A painting robot's arm is raised and lowered on its column by a hand-cranked screw. We need the fixed nut that this screw climbs in.

Datum is the top face of the tubular stand that holds the nut. The stand is 40 mm outside, with a 32 mm bore 36 mm deep; below that the bore is 27 mm. The screw is on the same axis, with a 24 mm thread of 3 mm pitch, and passes right through. The moving knee comes down to 75 mm above the datum.

The screw pushes down with 2.5 kN while lifting: 1.5 kN of weight and about 1 kN of sleeve friction. It tries to turn the nut with about 4.5 N m. It is used a few times a week, greased, in paint mist. Six a year.

The nut has to carry 2.5 kN on a sliding thread and must not turn in its stand. I turn it from phosphor bronze, which runs well on a steel screw.

It is 40 mm long, so about 13 turns carry the load. Their area is roughly π x 22 x 1.6 x 13 = 1,440 mm², which gives 1.7 MPa: low enough for slow, greased use.

A flange 5 mm thick and 40 mm across, flush with the stand's outside, rests on the top face and takes the thrust at under 8 MPa. The press fit therefore carries no weight and only resists the 4.5 N m. For that the 35 mm spigot is 32.08 mm in diameter, 0.08 mm over the bore. It ends 1 mm short of the bore's floor, so the flange always seats first. Chamfers of 0.5 mm start the spigot in the stand.

The fit squeezes the spigot at about 48 MPa, which closes the thread by about 0.05 mm. That is all the clearance that an M24 thread at 6H/6g is sure to have, so after a single tapping the screw could bind. I therefore have the M24 tap run through the nut again once it is pressed into the stand, which cuts the thread back to size. The stand's 27 mm bore lets the tap pass out below.

The model, in CadQuery:

```python
"""Lift nut. z = 0 is the flange's upper face, 5 mm above the stand's top face; the spigot points toward -z."""

import cadquery as cq

LEAD_IN = 0.5
DRIVE_FIT = 0.08
LIFT_THREAD = (24, 3)  # tapped again once the nut is pressed into its stand, which closes the thread
NUT_L = 40
STAND_D = 40
NUT_D = 32

spigot = (
    cq.Workplane("XY")
    .circle((NUT_D + DRIVE_FIT) / 2)
    .extrude(-NUT_L)
    .faces("<Z")
    .edges()
    .chamfer(LEAD_IN)
)

nut = (
    cq.Workplane("XY")
    .circle(STAND_D / 2)
    .extrude(-5)
    .edges("%CIRCLE")
    .chamfer(LEAD_IN)
    .union(spigot)
    .faces(">Z")
    .workplane(origin=(0, 0, 0))
    .hole(LIFT_THREAD[0])
    .edges(cq.selectors.RadiusNthSelector(0))
    .chamfer(LEAD_IN)
)

result = nut
```
